- Plain bearing at each end of a small motor; it also takes the rotor's end thrust.
- Datum: outer face of the end plate, depths measured inward.
- Plate: 0.6 mm thick, with a 5.37 mm hole; the bush goes in from outside.
- Stator poles behind it: their straight faces touch a 5.4 mm circle and begin at 1.2 mm depth.
- Shaft: 1.97 mm, about 15 turns/s.
- Thrust washer, 2.05 × 3 mm: runs on the inner end, at 1.5 mm depth in front. At the rear the depth is set by pressing, to about 1.36 mm.
- Host: the front bush's outer part centres the motor in a 6 mm hole.
- Load: 2 N along the axis, which can push the bush outward.
- No servicing. 400,000 a year.

With no servicing, the bearing has to hold its own oil, so it is sintered bronze, pressed, sintered, sized and oil filled. The 2 mm bore gives the shaft 0.03 mm of play.

The shape has a single step, which pressing allows: a collar 6 mm across and 1 mm long, which is the host's pilot, and a 5.4 mm spigot. The spigot is 0.03 mm tight in the plate, and this fit alone resists outward thrust.

Overall length is 2.5 mm. In front, the spigot passes the start of the poles' straight faces by 0.3 mm, so they centre it. At the rear the collar stands 0.14 mm off the plate, and after the 0.1 mm lead-in chamfer only 0.06 mm of full diameter reaches those faces. The rear plate therefore needs a fixture.

The part in CadQuery (millimetres):

```python
"""Bush. z = 0 is the collar's outer end and +z points into the motor; the front plate's outer face lies at z = 1."""

import cadquery as cq

STATOR_BORE = 5.4
PLATE_T = 0.6
COLLAR_D, COLLAR_L, BUSH_BORE = 6, 1, 2
SPIGOT_D, SPIGOT_IN, LEAD_IN = STATOR_BORE, 0.9, 0.1  # the spigot reaches in between the poles' straight faces, which centre it
BUSH_L = COLLAR_L + PLATE_T + SPIGOT_IN

collar = cq.Workplane("XY").circle(COLLAR_D / 2).extrude(COLLAR_L)
spigot = cq.Workplane("XY").circle(SPIGOT_D / 2).extrude(BUSH_L).faces(">Z").edges().chamfer(LEAD_IN)

result = collar.union(spigot).faces(">Z").workplane().hole(BUSH_BORE)
```
